Hoses on a rock-bolting unit loop through an open cage, close to the end of a rotary actuator. This part stands between the two and also holds a tubular hose hoop.

- Datum: the actuator's swing axis height is z = 0; x runs along the feed.
- A cage wall, 12 mm thick, has its rear face at x = 224. The part is welded to the wall's upright edge, parallel to the feed.
- Square to the feed, the actuator, 280 mm across, is centred on x = 400 and ends at z = −290. At work it leans 14 to 22° from there, with its end towards +x.
- A second actuator, 290 mm across, swings the first. It lies on the swing axis, at x = 400 and z = 0, and passes through the plane of this part.
- The hoop is 26.9 mm tube and lies flat against the part. Its legs run at x = 680, from z = −300 down, and at x = 400, from z = −450 down; they join at z = −750.
- Load: 500 N sideways from the hoses at the far leg.
- Stones and mortar splash.
- 6 a year.

Shield and bracket can be one flat plate, since the hoop lies flat against it. I laser cut it from 8 mm S355.

Its root on the cage wall is 515 mm high, from z = −200 to −715, so the weld is long. The top edge at z = −200 passes 55 mm below the second actuator. Below z = −200 the plate covers the last 90 mm of the first, when that stands square to the feed. From there an arm reaches out to x = 700 behind the far leg, which gets about 170 mm of seam. The arm also covers the actuator's end when it leans 22° and reaches x = 638. The lower part runs to x = 415 and backs the near leg for 265 mm.

500 N at the far leg bends the root by 500 × 456 = 228 Nm; on 515 × 8 mm that is 42 MPa. The arm's narrow part sees about the same.

Corners are rounded, up to 150 mm in the upper hollow, so that no point digs into a hose. That doesn't blunt the edges: the laser leaves them sharp along both faces, and they would cut a hose that rubs there. So the free edges along both faces are ground to a radius of 2 mm before painting. That includes the root's outer edge, which stands 8 mm proud of the wall; only the root's edge against the wall stays square, for the weld.

The model, in CadQuery:

```python
"""Cage cheek. It shields the actuator's end, and carries the hose hoop. Drawn lying flat: Y here is the height z of the brief."""

import cadquery as cq

CAGE_X = (-220, 230)
CAGE_T = 12
CAGE_CHEEK_T = 8
EDGE_R = 2  # ground after laser cutting, so that no edge cuts a hose

root = CAGE_X[1] - CAGE_T / 2

# (x, y) or (x, y, fillet radius)
corners = [(root, -715), (415, -715, 10), (415, -460, 30), (490, -420, 30), (620, -500, 20), (700, -460, 20), (700, -130, 30), (620, -100, 30),
           (500, -200, 150), (root, -200)]

piece = cq.Workplane("XY").polyline([c[:2] for c in corners]).close().extrude(CAGE_CHEEK_T / 2, both=True)
for corner in corners:
    if len(corner) == 3:
        piece = piece.edges(cq.selectors.NearestToPointSelector((*corner[:2], 0))).fillet(corner[2])

# The cage wall and the hoop lie against the lower face; its edge at the root stays square for the weld
piece = (
    piece.faces("|Z")
    .edges()
    .filter(lambda e: e.Center().z > 0 or e.Center().x > root + 0.1)
    .fillet(EDGE_R)
)

result = piece
```
